Half of a toy robot's left forearm, on the side toward the body. Datum: the shoulder ball's centre, x outward, y rearward, z up the arm (mm).

- Outer half: meets this one at x 0. Three posts, 5.4 across, for 2.6 screws reach x −2.3 at y, z: 9, −40; −11.5, −71.5; 0, −28.5.
- Link to the shoulder: a plate 4.4 thick centred on the seam, down to z −50.5, 17 to 20.6 wide, with a tail 8.8 wide. The post at z −28.5 passes through its eye, a hole 5.7 across.
- Claw stem, turning endlessly by hand: neck 10 across and 2.3 long, centred at z −70.5, with a 1.5 O-ring on it; a head 15.4 across above.
- The arm ends between two balls: radius 20.5 at z 0, and 17.6 at z −91.5.
- Loads on the claw: 90 N along the arm, 67 N across it.
- No screw heads may show on the arm's outward side.
- 100,000 a year.

With the screws driven from the body's side, this half carries their wells, each 5.6 wide with a 2 mm floor on which the head pulls. The outer half's posts butt on the inner faces of these floors. This half is an ABS moulding with 2 mm walls and a lip that steps into the other half and locates it.

Three ribs, at z −22.5, −28.5 and −48, form the link's bed. Under the sideways pull the far rib carries about 67 × 69 / 25.5 = 180 N, on 8.8 × 1.4 of contact: 15 MPa. The first rib stands about 1 mm clear of the nearest screw well, so there is steel between them in the mould.

A fourth rib, 1.8 thick, sits in the stem's neck and holds the claw in by its head. Its half-round seat, 12.5 across, squeezes the O-ring 0.25 for a light drag, and flares at the seam so the ring isn't pinched on closing.

The hollowed ends clear both balls by 0.3.

The part in CadQuery (millimetres):

```python
"""Left forearm inner."""

import math
from functools import cache
import cadquery as cq

WALL = 2
RIB = 1.4
DRAFT = 0.6
LIMB_LIP = 1.4
LIP_PLAY = 0.1
CLEAR, BOSS, WELL = 2.9, 5.4, 5.6
BALL_R = 20.5
LINK_T = 4.4
LINK_W = 17
LINK_EYE, LINK_EYE_W, LINK_TAIL, LINK_TAIL_W = 28.5, 20.6, 50.5, 8.8  # in the forearm
FOREARM = [(-80.5, -15.2, 15.2, 15.2, 2), (-77.5, -16.4, 17.6, 18, 2.4), (-71, -16, 18.5, 20.8, 3.5), (-59, -13.5, 16.6, 21.6, 5), (-40, -9.5, 13.4, 17.2, 5), (-14, -4.6, 9.2, 10.5, 3.6)]  # z, inner x, outer x, half depth, fullness
FOREARM_RIBS, WRIST_RIB, WRIST_RIB_T = (-22.5, -LINK_EYE, -48), -70.5, 1.8
FOREARM_SCREWS = [(9, -40), (-11.5, -71.5), (0, -LINK_EYE)]  # y, z; on both arms the well at z -40 lies behind and the one at z -71.5 in front, so the halves are handed
FOREARM_MEET = -LINK_T / 2 - LIP_PLAY  # the bosses reach into the inner half, so halves of unlike hands don't close
CLAW_Z = -91.5
CLAW_R = 17.6
STEM_D = 10
ORING, ORING_SQUEEZE, WRIST_LEAD = 1.5, 0.25, (0.6, 2)  # the greased ring lies in the stem's groove; the rib's flared seat closes round it


def loop(points):
    return cq.Wire.assembleEdges([cq.Edge.makeSpline(points, periodic=True, parameters=list(range(len(points) + 1)))])


def row_at(rows, z):
    """The sizes at height z, on a smooth curve through the rows."""
    k = max([0] + [i for i in range(len(rows) - 1) if rows[i][0] <= z])
    a, b, before, after = rows[k], rows[k + 1], rows[max(k - 1, 0)], rows[min(k + 2, len(rows) - 1)]
    h = b[0] - a[0]
    t = (z - a[0]) / h
    return [
        (1 + 2 * t) * (1 - t) ** 2 * a[i] + t * t * (3 - 2 * t) * b[i]
        + h * t * (1 - t) * ((1 - t) * (b[i] - before[i]) / (b[0] - before[0]) - t * (after[i] - a[i]) / (after[0] - a[0]))
        for i in range(1, 5)
    ]


def sleeve(rows, inset=0, seam=None):
    """A limb lofted along z. With a seam at that x, only the outer side takes the rows' fullness. An inset limb runs a little past both ends."""
    low, high, sections = rows[0][0] - abs(inset) / 4, rows[-1][0] + abs(inset) / 4, []
    for k in range(15):
        z = low + (high - low) * (k / 14 + (1 - math.cos(k * math.pi / 14)) / 2) / 2
        here, below, above = row_at(rows, z), row_at(rows, max(z - 2, low)), row_at(rows, min(z + 2, high))
        run = min(z + 2, high) - max(z - 2, low)
        x0, x1, depth = (here[i] + way * inset * math.hypot(1, (above[i] - below[i]) / run) for i, way in enumerate((1, -1, -1)))
        mid, points = (x0 + x1) / 2 if seam is None else seam, []
        for j in range(30):
            c, s = math.cos(math.radians(12 * j + 138)), math.sin(math.radians(12 * j + 138))
            full = here[3] if c > 0 or seam is None else min(here[3], 2.2)
            near, far = 0, 2
            for _ in range(40):
                r = (near + far) / 2
                near, far = (r, far) if abs(r * c) ** min(full, 2.4) + abs(r * s) ** full < 1 else (near, r)
            points.append(cq.Vector(mid + (x1 - mid if c > 0 else mid - x0) * r * c, depth * r * s, z))
        sections.append(loop(points))
    return cq.Workplane(obj=cq.Solid.makeLoft(sections))


def link_outline(grow=0):
    """The tongue's shank: wide where it leaves the ball and round its eye, with a tail that bears on the forearm's third rib."""
    half = [(0, LINK_W), (LINK_EYE - 6, LINK_W), (LINK_EYE - 2, LINK_EYE_W), (LINK_EYE + 3, LINK_EYE_W), (LINK_EYE + 8, LINK_TAIL_W), (LINK_TAIL + grow, LINK_TAIL_W)]
    points = [(x, -w / 2 - grow) for x, w in half] + [(x, w / 2 + grow) for x, w in half[::-1]]
    return cq.Sketch().polygon(points + points[:1]).vertices("not <X").fillet(2).reset()


@cache
def forearm(inset=0):
    return sleeve(FOREARM, inset, 0)


def slab(start, end):
    """All that lies between two x."""
    return cq.Workplane("YZ", origin=(start, 0, 0)).rect(300, 300).extrude(end - start)


def half_shell(skin):
    """The limb's inner half, still solid, with a lip that reaches past the seam. skin(inset) gives the limb."""
    lip = skin(WALL / 2 + LIP_PLAY / 2).intersect(slab(-1, LIMB_LIP))
    return skin(0).cut(slab(0, 60).cut(lip))


def forearm_ends(grow=0):
    """The two balls that the forearm ends on."""
    return [
        cq.Workplane(origin=(0, 0, z)).sphere(r + 0.3 + grow).rotate((0, 0, 0), (0, 0, 1), 138)
        for r, z in ((BALL_R, 0), (CLAW_R, CLAW_Z))
    ]


def make_left_forearm_inner():
    """The left forearm's inner half, with the ribs that hold tongue and claw."""
    fittings = (
        cq.Workplane("ZY")
        .pushPoints([(z, 0) for z in FOREARM_RIBS])
        .rect(RIB, 60)
        .extrude(25, taper=-DRAFT)
        .pushPoints([(WRIST_RIB, 0)])
        .rect(WRIST_RIB_T, 60)
        .extrude(25, taper=-DRAFT)
    )

    # seat of the wrist's ring, flared toward the seam
    seat, (flare, deep) = STEM_D / 2 + ORING - ORING_SQUEEZE, WRIST_LEAD
    end = math.sqrt(seat**2 - deep**2) - 0.1
    ring_seat = (
        cq.Workplane(origin=(0, 0, WRIST_RIB))
        .circle(seat)
        .extrude(3, both=True)
        .polyline([(0, -seat - flare), (deep, -end), (deep, end), (0, seat + flare), (-deep, end), (-deep, -end)])
        .close()
        .extrude(3, both=True)
    )
    fittings = fittings.cut(ring_seat)

    wells = (
        cq.Workplane("ZY", origin=(FOREARM_MEET, 0, 0))
        .pushPoints([(z, y) for y, z in FOREARM_SCREWS])
        .circle(WELL / 2 + RIB)
        .extrude(25, taper=-DRAFT)
    )
    fittings = fittings.union(wells)
    for y, z in FOREARM_SCREWS:  # the bosses come in here
        fittings = fittings.cut(
            cq.Solid.makeCone(BOSS / 2 + 0.15, BOSS / 2 + 0.4, 3, cq.Vector(FOREARM_MEET, y, z), cq.Vector(1, 0, 0))
        )
    fittings = fittings.intersect(forearm(WALL / 2 + 0.3))

    half = half_shell(forearm).cut(forearm(WALL)).union(fittings)
    for ball in forearm_ends():
        half = half.cut(ball)

    # the tongue's bed
    bed = (
        cq.Workplane(cq.Plane(origin=(0, 0, 0), xDir=(0, 0, -1), normal=(1, 0, 0)))
        .placeSketch(link_outline(LIP_PLAY))
        .extrude(LINK_T / 2 + LIP_PLAY, both=True)
    )
    half = half.cut(bed)

    inward = cq.Vector(-1, 0, 0)
    for y, z in FOREARM_SCREWS:
        floor = FOREARM_MEET - WALL
        half = half.cut(cq.Solid.makeCone(WELL / 2, WELL / 2 + 0.25, 20, cq.Vector(floor, y, z), inward))
        half = half.cut(cq.Solid.makeCylinder(CLEAR / 2, 2 * WALL + 1, cq.Vector(floor + WALL + 0.5, y, z), inward))
    return half


result = make_left_forearm_inner()
```
